This part holds the free edge of a switch box's hinged cover shut, and takes a padlock. It slides along the inside of the end wall. Datum: a point on that wall, x along it, y towards the cover.

- Runs on two 6 mm studs at x = -8 and x = 20, both at y = 0. Spacers 2.5 mm thick on the studs keep it off the wall; its back runs 2.6 mm from it, which leaves room for a rivet's tail.
- Cover outer face at y = 24, 1.5 mm thick. Its slot is 5 mm wide, from 1.1 to 6.1 mm off the wall, and runs from x = 3 to x = 27; the edge at x = 3 is the one to hold.
- Must snap in when the cover is pushed shut, and release by a finger push of 6 mm towards +x.
- A return spring of about 4 N is anchored at (-27, 11) and needs 35 mm between its posts. The moving post has a 3 mm tail.
- Padlock shackle 6 mm, outside the cover.
- The cover pulls with up to 83 N.
- Indoors; 3,000 a year.

Everything here happens in one plane, so the hook is a flat plate: 2 mm DC01, laser cut, tumbled and zinc plated.

Two slots, 6.2 mm wide, give it 6 mm of travel on the studs. The barb reaches 3 mm over the slot's edge and sits 0.8 mm above the cover. A full push takes it 3 mm clear. Its sloping nose, 5.5 mm across in 9 mm of height, lets the closing cover push the hook aside.

The 7.5 mm padlock hole lies just above the cover. A shackle through it crosses the 5 mm slot, so the cover cannot lift even if the hook is pushed back.

The neck is 13.2 mm wide. At 83 N, acting about 8 mm off its middle, bending and pull add up to some 15 MPa; strength does not govern. The spring post is riveted at (8, 11), 35 mm from its anchor.

The model, in build123d:

```python
"""Cover hook. x and y are the brief's; z = 0 is the hook's back, 2.6 off the wall."""

from build123d import *

PLATE = 2
TOP = 170
LATCH_Y, LATCH_Z, LATCH_TRAVEL, LATCH_SLOT = 16, 146, 6, (-11, 13)
LATCH_STUDS = (-8, 20)
LATCH_POST = (8, 11)
STUD_D = 6
PLAY = 0.2
POST_HOLE = 3.1


def holes(places, d):
    with Locations(*places):
        Circle(d / 2, mode=Mode.SUBTRACT)


barb, neck = TOP - LATCH_Z + 0.8, LATCH_Y - LATCH_SLOT[1] + 0.3
with BuildPart() as p:
    with BuildSketch() as s:
        Polygon((-22, -8), (28, -8), (28, 8), (16.5, 12), (16.5, barb + 10), (5.5, barb + 10), (0, barb + 1), (0, barb),
                (neck, barb), (neck, 8), (-22, 8))
        fillet([v for v in s.vertices() if not barb - 1 < v.Y < barb + 2], 3)
        holes([LATCH_POST], POST_HOLE)
        holes([(10, barb + 3.5)], 7.5)  # a padlock here keeps the cover shut
        with Locations(*[(u - LATCH_TRAVEL / 2, 0) for u in LATCH_STUDS]):
            SlotCenterToCenter(LATCH_TRAVEL - PLAY, STUD_D + PLAY, mode=Mode.SUBTRACT)
    extrude(amount=PLATE)

result = p.part
```
